Background: a loader's carriage runs on two ball rails on the front of a steel box beam. This piece is the seat of the lower one. x counts from the column's centre, z from the beam's middle.

- Beam: 120 mm high, 5 mm wall, 10 mm corner radius, from x = -980 to 510.
- Rail: 20 mm wide, 1,360 long, centred at x = -205, z = -45. It has 23 M5 x 16 screws at 60 mm pitch, which reach 7 mm past its sole.
- Its sole must lie in one plane with the upper rail's, 9 mm in front of the beam's wall.
- A washer on the drive pinion runs along the beam, 3 mm behind that plane. Its lowest point is z = -22.5.
- The rail is pushed or pulled with up to 1.2 kN.
- Yearly need: 200.

The beam's wall is neither flat enough for a ball rail nor thick enough to be milled. A strip of S235 flat bar, 30 mm wide and 1,440 long, is welded on to give both metal to cut and thread.

After welding, the beam is stress-relieved. Only then is the strip milled to 9 mm, from the same zero as the upper seat, so that both rails lie in one plane. Milled before the furnace, the seats would bow again. The M5 screws find 7 mm of thread in 9 mm of steel, and the beam's wall is not involved.

The strip reaches from z = -58 to -28. Its upper edge passes 5.5 mm under the pinion's washer. Its lower edge stands over the beam's rounded corner, where the gap is 4 mm deep and takes the weld. That leaves 3 mm of seat below the rail and 7 mm above.

CAD program (OpenSCAD, mm):

```openscad
// Lower strip. Here x counts from the strip's middle, which is at the brief's x = -230; y is the brief's z, and z runs forward from the beam's wall.

$fn = 96;

RAIL_PITCH = 60;
RAIL_END = 20;
RAIL_Z = 45;
X_RAIL_L = 1360;
X_RAIL_X = -205;
STRIP_L = 1440;
STRIP_X = -230;
STRIP_T = 9;
LOWER_STRIP_Z = [-58, -28];
RAIL_SCREW = 5;
eps = 0.1;

function spread(count, pitch, middle = 0) =
    [for (k = [0 : count - 1]) middle + (k - (count - 1) / 2) * pitch];

module rail_holes(length, shift = 0) {
    for (x = spread(round((length - 2 * RAIL_END) / RAIL_PITCH) + 1, RAIL_PITCH, shift))
        translate([x, -RAIL_Z, -eps])
            cylinder(d = RAIL_SCREW, h = STRIP_T + 2 * eps);
}

difference() {
    translate([-STRIP_L / 2, LOWER_STRIP_Z[0], 0])
        cube([STRIP_L, LOWER_STRIP_Z[1] - LOWER_STRIP_Z[0], STRIP_T]);
    rail_holes(X_RAIL_L, X_RAIL_X - STRIP_X);
}
```
